Please design the pin that carries the cam roller in a circuit breaker's closing mechanism. Distances are from the roller's middle.

The roller turns on a needle bearing of 10 mm bore, 12 long, whose needles run directly on the pin. On each side follow a drive link, from 8.5 to 12.5 mm, and a rocker plate, from 13 to 17 mm, all with 10.03 mm holes. On the left, while the breaker is open, the pin also holds up the tail of a safety catch, a 3 mm plate from 24 to 27 mm. On the right a thin cam sweeps past at 19.5 mm. It reaches 52 mm from its shaft, and passes while the pin's axis is at least 61 mm from that shaft.

The closing cam presses on the roller with up to 3.5 kN (45 N m over a rise of 13 mm per radian), and the drive links take most of it. The catch presses only lightly. Expect 10,000 closings, greased, indoors. Quantity: 1,200 a year.

Needles run on this pin, so it needs a hard, round surface over a tough core. I turn it from 16MnCr5, case-harden it and grind it to 9.99 mm.

The load enters over 12 mm of needles and leaves at the links, 10.5 mm from the middle. Bending is 1,750 N x (10.5 - 3) mm = 13 N m, or about 135 MPa in a 10 mm pin.

The head is 14 mm across and only 2 mm thick. The 0.5 mm radius at its root holds it about 0.4 mm off the rocker plate, and the clip's play lets it drift to 0.6 mm, so it ends at 19.4 to 19.6 mm. That is level with the sweeping cam, but the cam's tip passes outside the head's rim: 61 - 7 - 52 = 2 mm clear.

At the other end a clip's groove, 8 mm in diameter, lies just outside the rocker plate. The cam's load doesn't reach it there; only the catch's light push does. The shank runs on to 45 mm in all, so with the head 0.4 to 0.6 mm off its plate it ends 0.4 to 0.6 mm beyond the catch. The last 0.5 mm is chamfer, so at worst the outer 0.1 mm of the catch's thickness has no pin under it, which matters little under so light a push.

The part in FreeCAD (millimetres):

```python
"""Roller pin. The cam roller's needles run on it; its long end works the closing catch.

z = 0 is the head's underside, and z runs to the left; the roller's middle is at z = 17.3."""

import math

import FreeCAD as App
import Part
from FreeCAD import Vector

PLATE = 4
TRACK = 0.01
EDGE = 0.4  # chamfer on the head's rim
ARM_X = 13
PIN_D = 10
PIN_GRIP = 34.5
PIN_ROOT = 0.5
PIN_HEAD_GAP = 0.3
CAM_X = 92
CAM_T = 12
CAM_MID = CAM_X + CAM_T / 2
CATCH_X = 71


E_CLIPS = {5: (4, 9, 0.7), 6: (4, 9, 0.7), 8: (6, 12, 0.7), 10: (8, 16, 1), 12: (10, 20, 1.2), 14: (12, 23, 1.3)}  # shaft: groove, outside, thickness


def groove(diameter, z, play):
    """The corners of a DIN 6799 groove that begins at z."""
    root, _, thick = E_CLIPS[diameter]
    r = (diameter - play) / 2
    return [(r, z), (root / 2, z), (root / 2, z + thick + 0.1), (r, z + thick + 0.1)]


ARM_OUT = ARM_X + PLATE

r, head, end = (PIN_D - TRACK) / 2, PIN_D / 2 + 2, CAM_MID + ARM_OUT + PIN_HEAD_GAP - CATCH_X + 0.7

# Half section (radius, z), from the top of the root fillet round to its foot on the head
profile = [
    (r, PIN_ROOT),
    *groove(PIN_D, PIN_GRIP, TRACK),
    (r, end - 0.5),
    (r - 0.5, end),
    (0, end),
    (0, -2),
    (head - EDGE, -2),
    (head, EDGE - 2),
    (head, 0),
    (r + PIN_ROOT, 0),
]
points = [Vector(x, 0, z) for x, z in profile]
mid = PIN_ROOT * (1 - math.sqrt(0.5))
root_fillet = Part.Arc(points[-1], Vector(r + mid, 0, mid), points[0]).toShape()

section = Part.Face(Part.Wire(Part.makePolygon(points).Edges + [root_fillet]))
result = section.revolve(Vector(0, 0, 0), Vector(0, 0, 1), 360)
Part.show(result)
```
